Design the common negative conductor of a drone's 66.6 V supply. It collects eight arm circuits and returns them to four battery packs.

It lies on a flat insulating disc; radii are from the disc's centre.

- Four M4 threads in the disc, at radius 89, at 0° and every 90°.
- Eight socket pins, 5 mm across and 2 mm long, at radius 89, at 22.5° and every 45°. They come from above.
- Four M6 studs for the pack leads. On each diagonal they stand 88 mm out and 8 mm to the left, seen from above.
- Positive terminals at the disc's level reach out to radius 76. A cover's wall begins at radius 100.

Each arm draws 36 A in hover and 150 A for seconds. A pack may drop out in flight. Damp air. 50 a year.

All connections lie near one circle, so the conductor is a flat ring, laser cut from 2 mm copper. That thickness lets the 2 mm pins end flush with its underside, where the disc lies.

The ring runs from radius 80 to 98. That keeps 4 mm from the positive terminals and 2 mm from the cover.

The narrowest place is at a 6 mm stud hole: (18 - 6) × 2 = 24 mm². Each pack stands between two arms, so 36 A flows each way, or 1.5 A/mm². If a pack drops out, up to about twice that flows past its neighbours, which copper still carries easily.

Holes are 4.5 mm for the M4 screws, 6 mm for press-in studs and 5.2 mm for the pins, which leaves a gap for solder. The ring is tinned so that solder takes and the lugs stay bright in damp air.

The model, in CadQuery:

```python
"""Minus busbar."""

import math
import cadquery as cq

ARMS, FIRST_ARM = 8, -67.5
ARM_PITCH = 360 / ARMS
TRAY_ANGLES = (-45, 45, 135, 225)
CLEAR = {3: 3.4, 4: 4.5, 5: 5.5, 6: 6.6, 8: 9}
BUS_T = 2
MINUS_RS = (80, 98)
MINUS_SCREW_R = 89
MINUS_STUD = (88, 8)
SOCKET_PIN_R = 89
CONTACT_D = 5


def polar(r, angle):
    return (r * math.cos(math.radians(angle)), r * math.sin(math.radians(angle)))


def turned(x, y, angle):
    c, s = polar(1, angle)
    return (x * c - y * s, x * s + y * c)


ARM_ANGLES = [FIRST_ARM + k * ARM_PITCH for k in range(ARMS)]
MINUS_SCREWS = [polar(MINUS_SCREW_R, 90 * k) for k in range(4)]
MINUS_STUDS = [turned(*MINUS_STUD, a) for a in TRAY_ANGLES]
radii = MINUS_RS
screws = MINUS_SCREWS
studs = {6: MINUS_STUDS, CONTACT_D + 0.2: [polar(SOCKET_PIN_R, a) for a in ARM_ANGLES]}

ring = (
    cq.Workplane("XY")
    .circle(radii[1])
    .circle(radii[0])
    .pushPoints(screws)
    .circle(CLEAR[4] / 2)
)
for d, spots in studs.items():
    ring = ring.pushPoints(spots).circle(d / 2)

result = ring.extrude(BUS_T)
```
